If a canner's vent blocks, this part must open the lid before the vessel is in danger.

- Stay shut up to 120 kPa, and open fully below 207 kPa. Once open, stay open.
- Fits a 12 mm hole through a land 1.5 mm thick; the hole's edges are chamfered 0.3 mm. Under the land is a recess 18 mm across and 3 mm deep, and above it a well 18 mm across.
- Fitted and replaced by hand, from inside the lid; must not drop out when the lid is off.
- Steam at 121 °C, grease and food.
- 20,000 a year, plus spares.

A soft plug held from inside by a thin flange needs no spring or moving metal, and once it has blown out the whole hole is open. Silicone of 40 Shore A stands the steam and is compression moulded.

The flange is 15 mm across and 1.5 mm thick. Pressure seals it against the land, where it laps only 1.2 mm beyond the chamfer. At 160 kPa the steam pushes on the hole's area with 113 × 0.16 = 18 N, and the flange is meant to fold through at about that load. A domed hollow, 6 mm across, is moulded into the underside.

The 12.2 mm neck is a light squeeze in the hole. Above the land, a 13.5 mm bead keeps the plug in place, and its rounded top lets a thumb push it through from below.

Grease and ageing shift the release, by estimate from 130 to 200 kPa. The upper figure leaves little room, so samples of each batch must be blown out.

The model, in CadQuery:

```python
"""Overpressure plug. Its origin is on the seat under the lid."""

import cadquery as cq

PLUG_HOLE = 12
PLUG_LAND = 1.5
PLUG_BEAD, PLUG_DOME, PLUG_LIP = 13.5, 3.3, 0.8
PLUG_NECK, PLUG_FLANGE, PLUG_FLANGE_T, PLUG_HOLLOW, PLUG_HOLLOW_H = PLUG_HOLE + 0.2, 15, 1.5, 6, 1.5

neck, bead, flange, hollow = PLUG_NECK / 2, PLUG_BEAD / 2, PLUG_FLANGE / 2, PLUG_HOLLOW / 2
top, roof = (0, PLUG_LAND + PLUG_DOME), (0, PLUG_HOLLOW_H - PLUG_FLANGE_T)

# Sphere radii from the half width and height of each cap
dome_h = PLUG_DOME - PLUG_LIP
dome_r = (bead**2 + dome_h**2) / (2 * dome_h)
hollow_r = (hollow**2 + PLUG_HOLLOW_H**2) / (2 * PLUG_HOLLOW_H)

result = (
    cq.Workplane("XZ")
    .moveTo(*top)
    .radiusArc((bead, PLUG_LAND + PLUG_LIP), dome_r)
    .lineTo(bead, PLUG_LAND)
    .lineTo(neck, PLUG_LAND)
    .lineTo(neck, 0)
    .lineTo(flange, 0)
    .lineTo(flange, -PLUG_FLANGE_T)
    .lineTo(hollow, -PLUG_FLANGE_T)
    .radiusArc(roof, -hollow_r)
    .close()
    .revolve(360, (0, 0, 0), (0, 1, 0))
)
```
